- Job: one of three pegs on which a control box hangs beside a machine's side frame, and from which it lifts off without tools.
- Frame: 4 mm steel plate with a 6.6 mm hole for each peg. An M6 x 16 screw comes through from the far side.
- Box: its 1.2 mm sheet wall hangs 38 mm from the plate's outer face. Each keyhole has an 11 mm entry and a slot 6.4 mm wide.
- Load: the box weighs about 3 kg; assume one peg may carry all of it, 30 N.
- The peg must be held against turning while its screw is tightened.
- Indoor workshop with dust and spatter.
- 3,000 a year.

The peg is round and stepped, so I turn it from 15 mm free-cutting bar, which suits 3,000 small pieces with a thread.

The body is 38 mm long and sets the box's distance. Beyond it a 6 mm neck fits the 6.4 mm slot. The neck is 1.6 mm long, which leaves the 1.2 mm wall 0.4 mm of play to slide. The 10 mm head passes the 11 mm entry and then, inside its chamfer, bears on 1.3 mm of wall at each side of the slot.

At the other end is an M6 thread 14 mm deep; the screw enters 12 mm. The 15 mm foot gives the joint a broad seat against the 30 x 39 = 1,170 N mm that the box applies. Two milled flats, 13 mm across and 12 mm long, take a spanner. They lie at the box end, clear of the plate.

CAD program (build123d, mm):

```python
"""Standoff."""

from build123d import *

PITCH = {3: 0.5, 4: 0.7, 5: 0.8, 6: 1, 8: 1.25}
BREAK = 0.5  # chamfer on turned edges
STANDOFF_L, STANDOFF_THREAD, STANDOFF_FLATS = 38, 14, (13, 26, 12)  # across, from the plate, long
STANDOFF_NECK, STANDOFF_GRIP, STANDOFF_HEAD = 6, 1.6, 3
STANDOFF = [(15, 0, STANDOFF_L), (STANDOFF_NECK, STANDOFF_L, STANDOFF_L + STANDOFF_GRIP), (10, STANDOFF_L + STANDOFF_GRIP, STANDOFF_L + STANDOFF_GRIP + STANDOFF_HEAD)]
HANDS = (1, -1)
FLIP = Rot(180, 0, 0)
UP = (Align.CENTER, Align.CENTER, Align.MIN)


def contour(steps, inside=False, edge=BREAK):
    """(radius, z) along the steps of a shaft or a bore, with every outer edge chamfered."""
    points, out = [], -1 if inside else 1
    for k, (d, start, end) in enumerate(steps):
        proud = [not 0 <= j < len(steps) or out * (d - steps[j][0]) > 2 * edge for j in (k - 1, k + 1)]
        points += [(d / 2 - out * edge, start), (d / 2, start + edge)] if proud[0] and edge else [(d / 2, start)]
        points += [(d / 2, end - edge), (d / 2 - out * edge, end)] if proud[1] and edge else [(d / 2, end)]
    return points


def half_section(steps, bore=None, edge=BREAK):
    """The sketch that a turned piece is revolved from."""
    inner = contour(bore, True, edge) if bore else [(0, steps[0][1]), (0, steps[-1][2])]
    with BuildSketch(Plane.XZ) as section:
        Polygon(*contour(steps, False, edge), *reversed(inner), align=None)
    return section.sketch


def drill_depth(d, thread):
    """How deep the full diameter of the core hole goes under a blind thread."""
    return thread + 3 * PITCH[d]


def tapped(d, thread):
    """A blind tapped hole down from z = 0, with its core hole."""
    core, deep = (d - PITCH[d]) / 2, drill_depth(d, thread)
    with BuildPart() as hole:
        with BuildSketch(Plane.XZ):
            Polygon((0, 0), (0, -deep - 0.6 * core), (core, -deep), (core, -thread), (d / 2, -thread), (d / 2, 0), align=None)
        revolve(axis=Axis.Z)
    return hole.part


across, at, long = STANDOFF_FLATS
with BuildPart() as standoff:
    revolve(half_section(STANDOFF), Axis.Z)
    with Locations(FLIP):
        add(tapped(6, STANDOFF_THREAD), mode=Mode.SUBTRACT)
    with Locations(*[(0, k * (across / 2 + 2), at) for k in HANDS]):
        Box(20, 4, long, align=UP, mode=Mode.SUBTRACT)  # spanner flats

result = standoff.part
```
